A reducer on the side of a robot's wrist needs a closure that keeps its grease in and dust and splashes out, and that can come off without loosening the reducer itself. Heights count from the reducer's seat: its flange is 142 mm across and 12 high, its body 100 across and 24 high, and a shaft end reaches 16; sixteen M5 heads, 5 mm high, stand on the flange on a 130 mm circle at 7.5 and 37.5 degrees and every 45 on, while eight free holes at 22.5 degrees and every 45 on lead to M5 threads below. There's room for 170 mm across and 45 high, the wrist gets knocked, grease must be filled in from outside through an M10 x 1 plug, and 300 a year are wanted.

Everything here is round, so the cap is turned from 6061-T6, and then drilled.

It bears on the flange's upper face and is centred by the body in a 100.1 mm bore. Its skirt covers the flange's rim and ends 1 mm above the seat, so it can't hold the cap off. Eight M5 screws of its own go through the free holes. Under the cap, sixteen pockets 5.5 mm deep clear the reducer's screw heads, which stay tight when the cap is removed. Bare metal faces wouldn't hold the grease, so a closed bead of liquid gasket goes between cap and flange, inside the circle of screws and pockets; it's renewed whenever the cap has been off.

The step over the screws is 8 mm thick, and the heads sink 5 mm into it. The dome is 118 mm across, which makes its side wall 9 mm thick: enough thread for the grease plug, which a 4 mm wall like the top's wouldn't give. A space 6 mm high over the body lets the grease spread. The outer edges are rounded to 5 mm against knocks. The whole stands 34 mm high and 150 across.

The part in build123d (millimetres):

```python
"""Wrist cap."""

import math
from typing import NamedTuple
from build123d import *

PITCH = {3: 0.5, 4: 0.7, 5: 0.8, 6: 1, 8: 1.25, 10: 1.5, 12: 1.75, 16: 2}  # ISO 261, coarse
CLEARANCE = {3: 3.4, 4: 4.5, 5: 5.5, 6: 6.6, 8: 9, 10: 11, 12: 13.5, 16: 17.5}  # ISO 273, medium
COUNTERBORE = {4: 8, 5: 10, 6: 11, 8: 15, 10: 18, 12: 22, 16: 28}
DOWEL_PLAY, DOWEL_TRAVEL = 0.04, 1  # of a clocking pin in its slot, across and along
EDGE_BREAK = 0.3


def on_x(x, y=0, z=0, way=1):
    return Plane((x, y, z), x_dir=(0, 1, 0), z_dir=(way, 0, 0))


def on_z(z, x=0, y=0, way=1):
    return Plane((x, y, z), x_dir=(1, 0, 0), z_dir=(0, 0, way))


def polar(radius, angle):
    return radius * math.cos(math.radians(angle)), radius * math.sin(math.radians(angle))


def ring(circle, count, first=0):
    return tuple(polar(circle / 2, first + k * 360 / count) for k in range(count))


def either_side(circle, *angles):
    return tuple(polar(circle / 2, side * angle) for angle in angles for side in (1, -1))


def corners(x, y):
    return (x, y), (-x, y), (-x, -y), (x, -y)


def within(frame, *planes):
    """A plane that is given in the coordinates of another, and so on."""
    for plane in planes:
        frame = Plane(frame.location * plane.location)
    return frame


class Holes(NamedTuple):
    """Equal holes that go into a face, against its normal."""
    face: Plane
    spots: tuple
    d: float
    depth: float
    kind: str = "drilled"  # or tapped, reamed, sunk
    pitch: float = 0
    drilled_to: float = 0  # where the drill goes on, into a room

    @property
    def drill_depth(self):
        return self.drilled_to or self.depth + {"tapped": 2 * self.pitch, "reamed": 1.5}.get(self.kind, 0)

    @property
    def drill(self):
        return round(self.d - {"tapped": self.pitch, "reamed": 0.2 if self.d < 13 else 0.5}.get(self.kind, 0) + 0.001, 1)

    def on(self, frame):
        return self._replace(face=within(frame, self.face))


def tapped(face, spots, size, depth, pitch=0):
    return Holes(face, tuple(spots), size, depth, "tapped", pitch or PITCH[size])


class Bolts(NamedTuple):
    """Cap screws that clamp a thickness, the grip, onto a tapped face."""
    face: Plane
    spots: tuple
    size: int
    length: float
    grip: float

    @property
    def threads(self):
        return tapped(self.face, self.spots, self.size, self.length - self.grip + 2 * PITCH[self.size])

    @property
    def clear(self):
        return Holes(self.face.offset(self.grip), self.spots, CLEARANCE[self.size], self.grip)

    def sunk(self, depth):
        return Holes(self.face.offset(self.grip + depth), self.spots, COUNTERBORE[self.size], depth, "sunk")

    def on(self, frame):
        return self._replace(face=within(frame, self.face))

    def places(self):
        return [within(self.face, on_z(self.grip, x, y)) for x, y in self.spots]


class DowelSlot(NamedTuple):
    """A milled slot along x that goes into a face, with a lead-in at its mouth."""
    face: Plane
    width: float
    depth: float


class Dowels(NamedTuple):
    """ISO 2338 pins that stand half in each of two faces. A pilot on the origin, or the first of two pins, locates the upper piece; the last pin only clocks it."""
    face: Plane
    spots: tuple
    d: float
    length: float

    @property
    def below(self):
        return Holes(self.face, self.spots, self.d, self.length / 2, "reamed")

    @property
    def above(self):
        """The hole of the locating pin."""
        turned_over, depth = Plane(self.face.origin, x_dir=self.face.x_dir, z_dir=-self.face.z_dir), self.length / 2 + 1
        return Holes(turned_over, tuple((x, -y) for x, y in self.spots[:-1]), self.d, depth, "reamed", drilled_to=depth + 0.7)

    @property
    def slot(self):
        """The slot of the clocking pin points at what locates the piece, so that the distance between the two may scatter."""
        *_, locator, pin = (self.face.from_local_coords((x, y, 0)) for x, y in ((0, 0), *self.spots))
        return DowelSlot(Plane(pin, x_dir=pin - locator, z_dir=-self.face.z_dir), self.d + DOWEL_PLAY, self.above.depth)

    def on(self, frame):
        return self._replace(face=within(frame, self.face))

    def places(self):
        return [within(self.face, on_z(-self.length / 2, x, y)) for x, y in self.spots]


class Bore(NamedTuple):
    """A machined bore that goes into a face, with a lead-in at its mouth."""
    face: Plane
    d: float
    depth: float
    lead: float = 0.8


class Seat(NamedTuple):
    """A machined face: all that stands on it is taken off, within a circle or a square of that size."""
    face: Plane
    size: float
    rise: float = 8
    square: bool = False


class Pocket(NamedTuple):
    """A milled floor with its walls: two circles, on the origin and along x, and the tangents between them."""
    face: Plane
    radii: tuple
    centres: float
    rise: float


SEAT_CORNER = 16  # a face mill's radius


class Reducer(NamedTuple):
    """A cycloidal reducer: its case seats on z = 0, with the spigot below and the flange above."""
    name: str
    ratio: float
    flange: tuple  # diameter, thickness
    spigot: tuple  # diameter, depth
    body: tuple  # diameter, top
    carrier: tuple  # diameter, from, to
    drive: tuple  # the input: diameter, bore, from, to
    case_bolts: Bolts
    output_bolts: Bolts
    dowel: Dowels
    o_ring: float  # its place on the spigot
    way: tuple  # where the grease passes through the carrier
    kg: float


J5_REDUCER = Reducer("cycloidal reducer 25, 41 to 1, 245 N m, with main bearings and seal", 41, (142, 12), (115, 28), (100, 24), (92, -35, 20), (22, 12, -35, 18),
                     Bolts(Plane.XY, ring(130, 8, 7.5) + ring(130, 8, 37.5), 5, 25, 12), Bolts(on_z(-35), either_side(72, 22, 54, 86, 118), 8, 75, 55),
                     Dowels(on_z(-35, way=-1), (polar(36, 0),), 6, 16), -8, (-22, 0), 3.8)
FORK_SEAT = 68
CAP_R, CAP_STEP, CAP_DOME_R, CAP_TOP, CAP_WALL = 75, 88, 59, 102, 4
CAP_ROUND = 5
CAP_BOLTS = Bolts(Plane.XY, ring(130, 8, 22.5), 5, 25, 15)  # through the spare holes of the reducer's flange
PLUG_D, PLUG_LENGTH = 10, 8  # DIN 906, M10 x 1


def port(face, depth):
    return tapped(face, ((0, 0),), PLUG_D, min(PLUG_LENGTH + 3, depth), 1)._replace(drilled_to=depth)


CAP_PORT = port(on_x(CAP_DOME_R, z=26), 10)


def outline(plane, points, radius=0):
    """A flat face through points of the plane. A third number in a point is the radius of that corner."""
    face = Face(Wire.make_polygon([(*p[:2], 0) for p in points]))
    for point in points:
        if r := (point[2] if len(point) > 2 else radius):
            face = face.fillet_2d(r, [min(face.vertices(), key=lambda v: (v.X - point[0]) ** 2 + (v.Y - point[1]) ** 2)])
    return plane * face


def racetrack(plane, r0, r1, centres):
    """Two circles, on the origin and along x, and the tangents between them."""
    angle = math.degrees(math.acos((r0 - r1) / centres))
    (ax, ay), (bx, by) = polar(r0, angle), polar(r1, angle)
    bx += centres
    edges = [Edge.make_three_point_arc((ax, ay), (-r0, 0), (ax, -ay)), Edge.make_line((ax, -ay), (bx, -by)),
             Edge.make_three_point_arc((bx, -by), (centres + r1, 0), (bx, by)), Edge.make_line((bx, by), (ax, ay))]
    return plane * Face(Wire(edges))


def spin(plane, profile, mode=Mode.ADD):
    """Revolves a profile of (radius, height) about the plane's normal."""
    revolve(outline(within(plane, Plane.XZ), profile), Axis(plane.origin, plane.z_dir), mode=mode)


def bore_profile(bore):
    r = bore.d / 2
    mouth = [(r, -bore.lead), (r + bore.lead, 0)] if bore.lead else [(r, 0)]
    return [(0, 0), (0, -bore.depth), (r, -bore.depth), *mouth]


def cutters(cut):
    if isinstance(cut, Seat) and cut.square:
        return [Solid.extrude(outline(cut.face, corners(cut.size / 2, cut.size / 2), SEAT_CORNER), cut.face.z_dir * cut.rise)]
    if isinstance(cut, Seat):
        return [Solid.make_cylinder(cut.size / 2, cut.rise, cut.face)]
    if isinstance(cut, Pocket):
        return [Solid.extrude(racetrack(cut.face, *cut.radii, cut.centres), cut.face.z_dir * cut.rise)]
    if isinstance(cut, DowelSlot):
        throat = slot(cut.face.offset(-EDGE_BREAK), cut.width + DOWEL_TRAVEL, cut.width)
        return [Solid.extrude_taper(throat, cut.face.z_dir * EDGE_BREAK, -45), Solid.extrude(throat, cut.face.z_dir * (EDGE_BREAK - cut.depth))]
    if isinstance(cut, Bore):
        profile, spots = bore_profile(cut), [(0, 0)]
    else:
        point = 0.3 * cut.drill if cut.drilled_to else 0
        pilot = [(0, -cut.drill_depth - point), (cut.drill / 2, -cut.drill_depth), (cut.drill / 2, -cut.depth)] if cut.drill < cut.d else [(0, -cut.depth)]
        profile, spots = [*pilot, (cut.d / 2, -cut.depth), (cut.d / 2, 0.5), (0, 0.5)], cut.spots
    tool = Solid.revolve(outline(Plane.XZ, profile), 360, Axis.Z)
    return [cut.face.location * Pos(x, y) * tool for x, y in spots]


def machine(*features):
    """Cuts seats, then pockets, bores, holes and slots out of the part that is being built."""
    for kind in (Seat, Pocket, Bore, Holes, DowelSlot):
        if tools := [tool for cut in features if isinstance(cut, kind) for tool in cutters(cut)]:
            add(tools, mode=Mode.SUBTRACT)


def slot(plane, length, width):
    """An oblong along the plane's x."""
    return racetrack(within(plane, on_z(0, (width - length) / 2)), width / 2, width / 2, length - width)


def eased(profile, size=0.5):
    """The profile of (radius, height) with its outside corners chamfered, but for those that have a radius."""
    count = len(profile)
    area = sum(a[0] * b[1] - b[0] * a[1] for a, b in zip(profile, [*profile[1:], profile[0]]))
    points = []
    for k, point in enumerate(profile):
        here = Vector(point[:2])
        back, on = (Vector(profile[n % count][:2]) - here for n in (k - 1, k + 1))
        if point[0] and len(point) == 2 and on.cross(back).Z * area > 0 and abs(back.dot(on)) < 1e-6:
            cut = min(size, 0.4 * back.length, 0.4 * on.length)
            points += [(round(p.X, 3), round(p.Y, 3)) for p in (here + back.normalized() * cut, here + on.normalized() * cut)]
        else:
            points.append(point)
    return points


def stepped(start, *steps, bore=0):
    """The profile of a shaft: each step is a diameter and the height at which it ends."""
    points = [(bore / 2, start)]
    for d, end in steps:
        points += [(d / 2, points[-1][1]), (d / 2, end)]
    return points + [(bore / 2, points[-1][1])]


def cap_profile():
    """From the reducer's seat: a skirt round its flange, a step for the screws, and a dome."""
    (flange, thick), step, top = J5_REDUCER.flange, CAP_STEP - FORK_SEAT, CAP_TOP - FORK_SEAT
    pilot = J5_REDUCER.body[0] + 0.1
    outside = [(CAP_R, 1), (CAP_R, step, CAP_ROUND), (CAP_DOME_R, step), (CAP_DOME_R, top, CAP_ROUND), (0, top)]
    return eased(outside + stepped(1, (flange + 1, thick), (pilot, top - CAP_WALL))[:0:-1])


CAP_HOLES = CAP_BOLTS.clear._replace(depth=3), CAP_BOLTS.sunk(5)._replace(d=9.5)
CAP_POCKETS = Holes(on_z(J5_REDUCER.flange[1], way=-1), J5_REDUCER.case_bolts.spots, 9.5, 5.5, "sunk")  # over the heads of the reducer's own screws

with BuildPart() as cap:
    spin(Plane.XY, cap_profile())
    machine(*CAP_HOLES, CAP_POCKETS, CAP_PORT)

result = cap.part
```
